The cooling coil of a kitchen refrigerator takes 400 W out of air at about 3 °C while its refrigerant boils at −10 °C. Eight copper tubes of 9.52 mm run through it, in four columns and two rows at 32 mm pitch both ways; they are pushed in and then expanded. Fans draw about 190 m³/h upward through the coil, inside a housing 780 mm wide and 127 mm deep; a plate at each end of the finned block keeps the air from passing beside it. Design the finned block around the tubes. Frost forms on it between timed defrosts, and vinegar vapour is in the air. One block per refrigerator makes 3,000 a year.

Aluminium conducts well and stamps cheaply: 160 fins of 3003-H14, 0.15 mm thick and 120 x 70 mm, stacked to 509 mm. After brazing, the whole coil is dipped in epoxy against the vinegar.

The faces add up to 160 x 2 x 7,800 mm² = 2.5 m². In giving up 400 W, 190 m³/h of air cools by about 6 K, from 3 to −3 °C, so its lead over the refrigerant falls from 13 to 7 K, with a log mean of 9.7 K. That asks for about 16.5 W/m²K, which is modest for air at just under 1 m/s.

The pitch is 3.2 mm. Closer fins would give more area but clog sooner with frost; this leaves 3 mm of free gap.

Each hole is 9.7 mm, so a 9.52 mm tube slides through the whole stack. A collar around the hole spaces the fins and gives the expanded tube a surface to grip, which carries the heat across.

The part in CadQuery (millimetres):

```python
"""Evaporator fins, stacked along z from the first fin. In the refrigerator z lies level, across the width, and y points up."""

import cadquery as cq

FIN = (120, 70)
FIN_T = 0.15
FIN_PITCH = 3.2
FIN_HOLE = 9.7
FINS = 160
TUBE_PITCH = 32
COIL_X = ((FINS - 1) * FIN_PITCH + FIN_T) / 2

fins = (
    cq.Workplane("XY")
    .pushPoints([(0, 0, k * FIN_PITCH) for k in range(FINS)])
    .box(*FIN, FIN_T, centered=(True, True, False))
)

tubes = cq.Workplane("XY").rarray(TUBE_PITCH, TUBE_PITCH, 4, 2)
collars = tubes.circle(FIN_HOLE / 2 + FIN_T).extrude(2 * COIL_X)  # collars
bores = (
    cq.Workplane("XY")
    .rarray(TUBE_PITCH, TUBE_PITCH, 4, 2)
    .circle(FIN_HOLE / 2)
    .extrude(2 * COIL_X)
)

result = fins.union(collars).cut(bores)
```
